- Anchors one end of the gas spring that holds up a tractor's hood. One sits on the hood, one on a shelf below it.
- Datum: the flat steel sheet on which it stands, 2 or 3 mm thick.
- The spring turns on a shoulder screw, 26 mm off the sheet and parallel to it. Its shoulder is 8 mm thick and 12 mm long. Its M6 thread starts 2.6 mm behind the shoulder and ends 11 mm behind it.
- The spring's eye is 16 mm across and 10 mm wide.
- Force: 250 N, in line with the spring.
- Under the hood: warm, some dust and damp.
- 200 a year.

The screw's thread decides the thickness. After its 2.6 mm undercut, 8 mm of plate leaves 5.4 mm of M6 engaged; 5 mm would leave only 2.4.

Strength is no issue. 250 N on 26 mm is 6.5 N m, about 3 MPa in the 40 × 8 mm foot. The spring also pushes 10 mm beside the plate's middle, which adds about 6 MPa.

The foot is 40 mm long, mainly to spread the weld on thin sheet. Above it the sides taper to a rounded head that ends 11 mm past the screw. With the axis at 26 mm, the eye clears the sheet by 18 mm.

It is laser-cut from S235, then drilled and tapped in a jig. Both ends use the same piece.

CAD program (build123d, mm):

```python
"""Strut lug. It stands on the sheet at y = 0 and rises along +y; the screw lies along z, and z = 0 is the plate's middle."""

import math
from build123d import *

WALL = 8
STRUT_LUG = 26
CUT = Mode.SUBTRACT


def rounded(points, closed=True):
    """Lines through (u, v) points, with an arc at each point that has a radius as its third number."""
    corners, edges, ends = [Vector(*p[:2]) for p in points], [], []
    for k, (here, point) in enumerate(zip(corners, points)):
        if len(point) < 3:
            ends.append((here, here))
            continue
        back, on = (corners[k - 1] - here).normalized(), (corners[(k + 1) % len(corners)] - here).normalized()
        half, r = math.radians(back.get_angle(on)) / 2, point[2]
        ends.append((here + back * (r / math.tan(half)), here + on * (r / math.tan(half))))
        edges.append(Edge.make_three_point_arc(ends[-1][0], here + (back + on).normalized() * (r / math.sin(half) - r), ends[-1][1]))
    runs = zip(ends, ends[1:] + ends[:closed])
    return Wire(edges + [Edge.make_line(a[1], b[0]) for a, b in runs if (a[1] - b[0]).length > 1e-6])


def outline(points, mode=Mode.ADD):
    turn = sum(a[0] * b[1] - a[1] * b[0] for a, b in zip(points, [*points[1:], points[0]]))
    add(Face(rounded(points if turn > 0 else points[::-1])), mode=mode)


def holes(d, points, mode=CUT):
    with Locations(*points):
        Circle(d / 2, mode=mode)


with BuildPart() as lug:
    with BuildSketch():
        outline([(-20, 0), (20, 0), (11, STRUT_LUG + 11, 10), (-11, STRUT_LUG + 11, 10)])
        holes(6, [(0, STRUT_LUG)])
    extrude(amount=WALL / 2, both=True)

result = lug.part
```
